- A fork truck lifts a robot of about 1,130 kg by four of these, two on each tine.
- Datum: the robot's turning axis and its mounting face. Sizes are given as across / up.
- It is held at a vertical pad on the robot's base by two M16 threads at 282 / 84 and 246 / 130 mm. 6 mm washers keep it off the pad.
- The tine is 150 x 50 mm, with its centre at 366 / 212 mm, and passes square through the part.
- A stop on the robot sweeps a circle of 318 mm radius, 245 to 265 mm up. The pad's face is 215 mm from the axis.
- Load: up to 5.5 kN upward from the tine, uneven lifting included.
- Painted surroundings, clay dust, water.
- 6,000 a year.

The tine needs a closed ring out to the side, and the screws sit lower and further in. Both lie in one plane, so a flat plate does the job. I laser-cut it from 25 mm S235 and paint it.

The window is 168 x 62 mm, which leaves the tine 9 mm at each side and below, and 3 mm above. The rim is 16 mm wide at the sides and 22 mm at the top. The top bar carries the lift: as a free beam, 5.5 kN x 168 / 8 = 116 N m on a 25 x 22 mm section gives 57 MPa. The rim's corners stiffen it further.

Below the window the plate tapers toward two 18 mm holes for the M16 screws. The lift acts 102 mm beside their middle. They stand 58 mm apart, so the turning moment loads each with 9.6 kN. With its half of the lift added, the outer screw bears 11.5 kN.

The inner edge beside the window is 266 mm across. With the plate 221 mm from the axis, its nearest point is 346 mm out, 28 mm clear of the sweeping stop.

The tine itself passes under the stop: its inner edge runs 291 mm from the axis, 27 mm inside the stop's circle. It lifts at the window's top edge. With 9 mm above the tine too, that edge would be 246 mm up, which is 1 mm above the stop's underside, and with the stop turned sideways, the tine would lift the robot by it. So I set the edge at 240 mm: that keeps the tine 5 mm under the stop and leaves it 12 mm of play in height.

CAD program (build123d, mm):

```python
"""Fork pocket."""

import math
from types import SimpleNamespace as Sizes
from build123d import *

LEAD = 0.5  # lead-in chamfer
FORK_LUG = Sizes(face=215, thick=36, reach=312, top=160, bolts=((282, 84), (246, 130)))  # bolts: across, up
POCKET_PLATE = Sizes(t=25, washer=6, edge=((268, 48, 14), (440, 128, 30), (466, 160, 20), (466, 262, 16), (266, 262, 16), (266, 172, 20), (224, 146, 12), (224, 112, 12)), window=(282, 450, 178, 240))  # the window's top keeps the tine 5 under the robot's stop


def outline(corners):
    """A face through corners (x, y) or (x, y, radius)."""
    ends, edges = [], []
    for k, corner in enumerate(corners):
        p = Vector(*corner[:2])
        if len(corner) == 2:
            ends.append((p, None, p))
            continue
        u, v = ((Vector(*corners[i % len(corners)][:2]) - p).normalized() for i in (k - 1, k + 1))
        half = math.acos(u.dot(v)) / 2
        run = corner[2] / math.tan(half)
        ends.append((p + u * run, p + (u + v).normalized() * corner[2] * (1 / math.sin(half) - 1), p + v * run))
    for (a, mid, b), following in zip(ends, ends[1:] + ends[:1]):
        if mid is not None:
            edges.append(Edge.make_three_point_arc(a, mid, b))
        if (following[0] - b).length > 1e-6:
            edges.append(Edge.make_line(b, following[0]))
    return Face(Wire(edges))


def corners(x0, x1, y0, y1, r):
    """The four corners of a rounded rectangle."""
    return ((x0, y0, r), (x1, y0, r), (x1, y1, r), (x0, y1, r))


def half_section(profile):
    return Plane.XZ * outline(profile)


def turned(profile):
    """A solid of revolution about z through (radius, z) or (radius, z, corner radius)."""
    return Solid.revolve(half_section(profile), 360, Axis.Z)


def rod(d, z0, z1):
    return Solid.make_cylinder(d / 2, abs(z1 - z0), Plane.XY.offset(min(z0, z1)))


SEATS, HOLES = ("face", "bore", "groove"), ("spot", "drill", "ream", "pin", "tap")


def pilot_hole(cut):
    """Diameter and full depth of the drilled hole under a feature."""
    if cut.kind == "tap":
        return round(cut.d - cut.pitch + 0.01, 1), cut.depth + 2 * cut.pitch
    return (round(cut.d - 0.3, 1), cut.depth + 1) if cut.kind == "ream" else (cut.d, cut.depth)


def cutter(cut, pointed=True):
    """The metal that a feature takes away."""
    r = cut.d / 2
    if cut.kind in ("face", "spot"):
        return cut.at * rod(cut.d, 0, cut.above)
    if cut.kind == "groove":
        return cut.at * (rod(cut.d + cut.pitch, -cut.depth, 0) - rod(cut.d - cut.pitch, -cut.depth, 0))
    if cut.kind == "bore":
        mouth = [(r, cut.above), (0, cut.above)] if cut.above else [(r, -LEAD), (r + LEAD, 0), (0, 0)]
        return cut.at * turned([(0, -cut.depth), (r, -cut.depth), *mouth])
    d, depth = pilot_hole(cut)
    step = [] if cut.kind in ("drill", "pin") else [(d / 2, -cut.depth), (r, -cut.depth)]
    point_angle = 118 if d > 20 or cut.kind == "pin" else 140
    point_length = d / 2 / math.tan(math.radians(point_angle / 2)) if pointed or cut.kind == "pin" else 0
    return cut.at * turned([(0, -depth - point_length), (d / 2, -depth), *step, (r, cut.above), (0, cut.above)])


def machine(cuts):
    """Takes features out of the part that is being built: faces and bores as listed, then holes."""
    for cut in cuts:
        if cut.kind in SEATS:
            add(cutter(cut), mode=Mode.SUBTRACT, clean=False)
    for kind in HOLES:
        if tools := [cutter(cut) for cut in cuts if cut.kind == kind]:
            add(tools, mode=Mode.SUBTRACT, clean=False)


def plate(face, t, cuts=()):
    with BuildPart() as part:
        extrude(face, t, dir=(0, 0, 1))
        machine(cuts)
    return part.part


def pierced(face, d, places):
    return face.make_holes([Wire.make_circle(d / 2, Plane((x, y, 0))) for x, y in places])


FORK_POCKET = dict(face=pierced(outline(POCKET_PLATE.edge) - outline(corners(*POCKET_PLATE.window, 13)), 18, FORK_LUG.bolts), t=POCKET_PLATE.t)

result = plate(**FORK_POCKET)
```
